The ball-ended screw of a fine positioning drive turns and pushes against a fixed anvil, which must also set the starting point of the travel.
- A hardened 4 mm ball bears on the anvil's front end, on its axis, and turns there under 30 N. Wear or dents would show up as position error. A knob wound hard against the travel's stop pushes the ball on the anvil with 370 N.
- The anvil is held in a block with an M3 thread 5.6 mm long. The block's front face is 5.8 mm behind the ball's contact point.
- A standard M3 nut, 2.4 mm high, locks it against the block's rear face.
- Adjustment is from the rear, with the nut in place.
- It must be replaceable without removing the block.
- Room air, wiped with isopropanol; 1,200 a year.

Contact pressure settles the material. A 4 mm ball on a flat at 30 N gives about 2,600 MPa, which dents soft stainless steel. The screw is therefore turned and threaded in 440C, hardened to 58 HRC, and lapped on the end that meets the ball. At about 125 N the pressure reaches 4,200 MPa and even this surface marks. A knob wound hard against the stop goes well past that: 370 N gives about 6,000 MPa by the same elastic formula and will dent the anvil, so the screw is made to be changed.

It is M3 over its full length, with no head, and goes in or out from the rear. The length follows from the stack: 5.8 mm in front of the block, 5.6 mm in it and 2.4 mm of nut make 13.8 mm. At 16 mm, 2.2 mm stands clear behind the nut.

A 1.5 mm hexagon socket, 1.8 mm deep, in the rear end turns it while a spanner holds the nut. Both ends have 0.3 mm chamfers to start the thread.

The part in build123d (millimetres):

```python
"""Contact screw. The anvil: hardened, and lapped at the end that the ball turns on.

z = 0 is the rear end, with the socket; the ball bears on the front end, at z = -16.
"""

from math import sqrt
from build123d import *

EDGE = 0.3
CONTACT_D = 3
CONTACT_L = 16
CONTACT_KEY, CONTACT_KEY_DEPTH = 1.5, 1.8


def facing(point, way):
    return Plane(origin=point, z_dir=way).location


DOWN = (0, 0, -1)
UP = (0, 0, 1)
HANGING = (Align.CENTER, Align.CENTER, Align.MAX)


def drill(points, way, d, depth):
    with Locations(*[facing(p, way) for p in points]):
        Cylinder(d / 2, depth, align=HANGING, mode=Mode.SUBTRACT)


def socket(key, top, depth):
    extrude(Face(Wire.make_polygon([Vector(key / sqrt(3), 0, top).rotate(Axis.Z, a) for a in range(0, 360, 60)])),
            amount=depth, dir=DOWN, mode=Mode.SUBTRACT)


with BuildPart() as p:
    Cylinder(CONTACT_D / 2, CONTACT_L, align=HANGING)
    chamfer(p.edges().filter_by(GeomType.CIRCLE), EDGE)
    drill([(0, 0, 0)], UP, CONTACT_KEY + 0.05, CONTACT_KEY_DEPTH + 0.6)
    socket(CONTACT_KEY, 0, CONTACT_KEY_DEPTH)

result = p.part
```
